Each slot of a motor core needs insulation between the steel and the coils, which a needle then winds in place.
- The slot lies between two teeth 7 mm wide and 30° apart. Measured along each tooth from the axis it runs from 27.35 to 40.95 mm, with 0.8 mm corner radii.
- Tooth tips overhang the slot by about 2.5 mm on each side, and the mouth between them must stay open for the needle.
- The core is 89.95 mm long. A moulded insulator sits on each end, with a crown on every tooth, as wide as the tooth and 3.5 mm high, over which the wire turns.
- Ten wires side by side need 12.2 mm along the tooth.
- Wires are at up to 560 V to the core, and the winding is held to 120 °C. Epoxy is poured round it later.
- 240,000 a year.

The section is constant, so I extrude a PET profile to the slot's shape and saw it to length. Unlike folded film, it holds its form while the needle pulls wire against it.

The wall is 0.5 mm. Two walls leave 12.6 mm along the tooth, and the ten wires need 12.2, so a much thicker wall would leave no room for the tenth.

The profile follows both tooth sides and the back, then turns in under each tooth tip to 1.8 mm from the tooth's side. That covers most of the overhang and stops short of the mouth. It is 91.95 mm long and stands out 1 mm at each end, alongside the end insulator's crowns. The crowns keep the wire off the tooth's end face, and the overhang keeps it from bare steel at the joint between crown and liner.

CAD program (FreeCAD, mm):

```python
"""Slot liner."""

import FreeCAD as App
import Part
from FreeCAD import Vector
from math import cos, radians, sin, tan

TEETH = 12
STATOR_SHEET = 0.35
STATOR_SHEETS = 257
STACK_L = STATOR_SHEET * STATOR_SHEETS
TOOTH_W = 7
SHOE_X, YOKE_X, SLOT_CORNER = 27.35, 40.95, 0.8
SLOT_HALF = 180 / TEETH
LINER_T, LINER_LIP, LINER_OUT = 0.5, 1.8, 1


def polar(r, angle):
    return r * cos(radians(angle)), r * sin(radians(angle))


def turned(point, angle):
    """A corner (x, y, radius) turned about the origin."""
    c, s = polar(1, angle)
    return (point[0] * c - point[1] * s, point[0] * s + point[1] * c, *point[2:])


def slope(angle):
    return tan(radians(angle))


def outline(corners):
    """A face through corners (x, y) or (x, y, radius)."""
    points = [Vector(c[0], c[1], 0) for c in corners]
    arcs = []
    for i, corner in enumerate(corners):
        p = points[i]
        if len(corner) == 2:
            arcs.append((p,))
            continue
        radius = corner[2]
        u = (points[i - 1] - p).normalize()
        v = (points[(i + 1) % len(points)] - p).normalize()
        half = u.getAngle(v) / 2
        setback = radius / tan(half)
        middle = p + (u + v).normalize() * (radius / sin(half) - radius)
        arcs.append((p + u * setback, middle, p + v * setback))

    edges = []
    for i, arc in enumerate(arcs):
        if len(arc) == 3:
            edges.append(Part.Arc(*arc).toShape())
        edges.append(Part.LineSegment(arc[-1], arcs[(i + 1) % len(arcs)][0]).toShape())
    return Part.Face(Part.Wire(edges))


def mirrored_in_slot(corners):
    """Corners on one tooth's side of a slot, followed by their images on the next tooth's side."""
    return corners + [turned((x, -y, *r), 2 * SLOT_HALF) for x, y, *r in reversed(corners)]


def liner_corners(inset):
    """A face of the slot liner, from one lip round the slot to the other."""
    side, radius, yoke = TOOTH_W / 2 + inset, SLOT_CORNER - inset, YOKE_X - inset
    half = mirrored_in_slot([(SHOE_X + inset, TOOTH_W / 2 + LINER_LIP), (SHOE_X + inset, side, radius), (yoke, side, radius)])
    return half[:3] + [(yoke, yoke * slope(SLOT_HALF), radius)] + half[3:]


liner = outline(liner_corners(0) + liner_corners(LINER_T)[::-1]).extrude(Vector(0, 0, STACK_L + 2 * LINER_OUT))

result = liner
Part.show(result)
```
